- Closes the bottom of a glue tank for good.
- The tank wall is a 304 stainless tube, 140 mm outside with a 3 mm wall. Its lower end is the datum, and nothing may stand below it, as the tank rests on the bench.
- A suction tube ends 12 mm above the datum and needs a free gap under it.
- Pressure inside: 4.5 bar at most.
- The inside must leave little room for glue to collect, and is cleaned with isopropyl alcohol.
- One per tank, 300 tanks a year.

The floor joins a 304 tube permanently, so it is 304 too and is TIG welded in. A flat disc is cheap to laser cut, provided that it is thick enough without doming.

At 5 mm, and taken as freely supported at its edge, the middle sees 1.24 x 0.45 x 66.9² / 5² = 100 MPa. That is about half the yield strength of 304. The suction tube keeps a gap of 12 - 1 - 5 = 6 mm, as the disc sits 1 mm above the datum.

The disc is 133.7 mm across, which leaves 0.15 mm all round in the 134 mm bore. Its lower edge has a 4 mm bevel at 45 degrees, with a 1 mm land at the top. The weld is laid from outside and can reach through the full thickness, leaving no deep crevice on the glue side. Whatever of it stands below the tube's end is dressed off, so that the tank stands flat on the tube.

The disc is welded in with its underside 1 mm above the tube's end, so that the tank stands flat under pressure too. At 4.5 bar, again taken as freely supported, the middle bows down by 0.7 x 0.45 x 66.9⁴ / (200,000 x 5³) = 0.25 mm. A disc level with the tube's end would bow that far below the datum, and the tank would rock on it. From 1 mm up, 0.75 mm stays free.

The part in build123d (millimetres):

```python
"""Tank floor."""

from build123d import *

STAND = (Align.CENTER, Align.CENTER, Align.MIN)
TANK_D = 140
TANK_WALL = 3
TANK_FLOOR_T = 5
FLOOR_Z = 1  # above the tube's end at z = 0, as the middle bows down 0.25 at 4.5 bar
FLOOR_BEVEL = 4  # for a weld through the whole floor; at 4.5 bar the wall beside it bends with 112 MPa


def disc(d, z0, z1, mode=Mode.ADD):
    with Locations((0, 0, min(z0, z1))):
        Cylinder(d / 2, abs(z1 - z0), align=STAND, mode=mode)


with BuildPart() as part:
    disc(TANK_D - 2 * TANK_WALL - 0.3, FLOOR_Z, FLOOR_Z + TANK_FLOOR_T)
    chamfer(part.edges().sort_by(Axis.Z)[0], FLOOR_BEVEL)

result = part.part
```
